A painting robot's cables, purge air and used grease pass through this plate, which closes a 168 x 164 mm opening in the back of its iron base. From the opening's centre, M5 threads wait at (±92, ±90), (±92, 0) and (0, ±90) mm, on a face about 220 x 210 mm. It has to carry two rectangular sockets (each a 35 x 82 mm body, four M4 screws at ±16 and ±51.5 mm, 58 mm wide over its levers), four fittings with M16 x 1.5 threads, one of them a signal socket that needs 50 mm to any other contact, a valve with an M24 x 1.5 thread and a 32 mm hexagon, and an M5 earth screw; it is plugged by hand, must seal to IP54, and 300 are made a year.

Fittings that screw straight into the plate need no nuts behind it, where the harness lies. That asks for a metal with good threads and some thickness: 6 mm S235 gives the 1.5 mm pitches four turns and the M4 screws eight. It is laser cut, then drilled, tapped and chamfered.

At 200 x 196 mm the plate laps the opening by 16 mm all round, with the M5 holes midway. The laser leaves its rim sharp, where the hands that work the plugs and levers can meet it, so a 0.5 mm chamfer runs all round the outer face.

The two large sockets stand at x = -58 and 10. Their 68 mm pitch leaves 10 mm between the levers. The five round fittings share a column at x = 68, spaced 29 to 39 mm so that a spanner turns each hexagon.

The signal socket takes the column's end at y = -68, which is 58 mm aside and 68 mm along from the nearer large socket's centre. That gives about 50 mm between contacts, to be measured on the bought inserts.

The model, in FreeCAD:

```python
"""Connector plate."""

import FreeCAD as App
import Part
from FreeCAD import Vector

EDGE_BREAK = 0.5                 # chamfer on cut edges that a hand meets
CLEAR = {3: 3.4, 4: 4.5, 5: 5.5, 6: 6.6, 8: 9, 10: 11, 12: 13.5, 14: 15.5}


def four_corners(x, y):
    return [(x, y), (-x, y), (-x, -y), (x, -y)]


def oblong(x0, x1, y0, y1, r, z0, z1):
    """An upright block with rounded corners."""
    body = Part.makeBox(x1 - x0, y1 - y0, z1 - z0, Vector(x0, y0, z0))
    return body.makeFillet(r, [e for e in body.Edges if e.BoundBox.ZLength > (z1 - z0) / 2])


PANEL_HALF = (100, 98)
PANEL_T = 6
PANEL_SPOTS = four_corners(92, 90) + [(92, 0), (-92, 0), (0, 90), (0, -90)]


def shifted(spots, dx, dy):
    return [(x + dx, y + dy) for x, y in spots]


def holes(spots, d):
    """Cutters for holes right through the panel."""
    return [Part.makeCylinder(d / 2, PANEL_T + 2, Vector(x, y, -1)) for x, y in spots]


SOCKET_X, SOCKET_WINDOW, SOCKET_SPOTS = (-58, 10), (35, 82), four_corners(16, 51.5)   # size 16B rectangular plugs, 58 over their levers
FITTINGS_X, EARTH_AT = 68, (-24, -70)
INTERLOCK_AT, VENT_AT, SWITCH_AT, PURGE_AT, GREASE_AT = [(FITTINGS_X, y) for y in (-68, -31, 8, 39, 68)]
UNION_THREAD = 16
VENT_THREAD = 24

piece = oblong(-PANEL_HALF[0], PANEL_HALF[0], -PANEL_HALF[1], PANEL_HALF[1], 8, 0, PANEL_T)

# outer edge
top_edges = [e for e in piece.Edges if abs(e.CenterOfMass.z - PANEL_T) < 0.01]
piece = piece.makeChamfer(EDGE_BREAK, top_edges)   # met by the hands that work the plugs

cutters = [oblong(x - SOCKET_WINDOW[0] / 2, x + SOCKET_WINDOW[0] / 2,
                  -SOCKET_WINDOW[1] / 2, SOCKET_WINDOW[1] / 2, 2, -1, PANEL_T + 1) for x in SOCKET_X]
cutters += holes(PANEL_SPOTS, CLEAR[5])                                            # screws
cutters += holes([s for x in SOCKET_X for s in shifted(SOCKET_SPOTS, x, 0)], 4)    # sockets
cutters += holes([PURGE_AT, GREASE_AT, SWITCH_AT, INTERLOCK_AT], UNION_THREAD)     # fittings
cutters += holes([VENT_AT], VENT_THREAD)                                           # vent
cutters += holes([EARTH_AT], 5)                                                    # earth

result = piece.cut(cutters)
Part.show(result)
```
